- Supports a 3 mm plastic deck along the edge of a long slot, so that a hand leaning on it with 100 N can't push it onto moving parts.
- Rests on two props of 12 mm diameter, 558 mm apart, each with an M4 thread in its top.
- The deck's underside lies 10 mm above the prop tops.
- A steel blade slides past 3 mm below the prop tops.
- On the slot side, a rubber lip begins 12 mm from the props' centre line.
- The deck must lie flat on it, with no screw head in between.
- Indoors, under a cover that isn't sealed.
- 3,000 a year.

Stiffness decides: the beam must bend less than 3 mm under 100 N at mid-span, in a height of 10 mm. A 20 × 10 × 1.5 steel tube with rounded corners has about 1,110 mm⁴, so it bends 100 × 558³ / (48 × 210,000 × 1,110) = 1.6 mm. The same tube in aluminium would bend about 4.7 mm and touch the blade.

The 20 mm width gives the deck a seat and ends 2 mm short of the rubber lip.

The beam is sawn to 574 mm, 8 mm past each prop's axis, then drilled and zinc plated. Each screw sits inside the tube on the lower wall, through a 4.5 mm hole. A 9 mm hole in the upper wall lets head and key pass, so the top stays flush under the deck.

The model, in build123d:

```python
"""Deck beam. The cover lies on it; its screws sit inside, on the lower wall.

x runs along the machine, with the props at 205 and 763; z = 0 is the beam's mid-height, 5 above the prop tops.
"""

from build123d import *

BEAM_W = 20
BEAM_H = 10
BEAM_WALL = 1.5
BEAM_OVER = 8
BEAM_ACCESS = 9
PROP_X = (205, 763)
LOW = (Align.CENTER, Align.CENTER, Align.MIN)
BEAM_X = (PROP_X[0] - BEAM_OVER, PROP_X[1] + BEAM_OVER)

with BuildPart() as beam:
    with BuildSketch(Plane.YZ.offset(BEAM_X[0])):
        RectangleRounded(BEAM_W, BEAM_H, BEAM_WALL + 0.5)
        RectangleRounded(BEAM_W - 2 * BEAM_WALL, BEAM_H - 2 * BEAM_WALL, 0.5, mode=Mode.SUBTRACT)
    extrude(amount=BEAM_X[1] - BEAM_X[0])
    with Locations(*[(x, 0) for x in PROP_X]):
        Hole(2.25)
        Cylinder(BEAM_ACCESS / 2, BEAM_H, align=LOW, mode=Mode.SUBTRACT)

result = beam.part
```
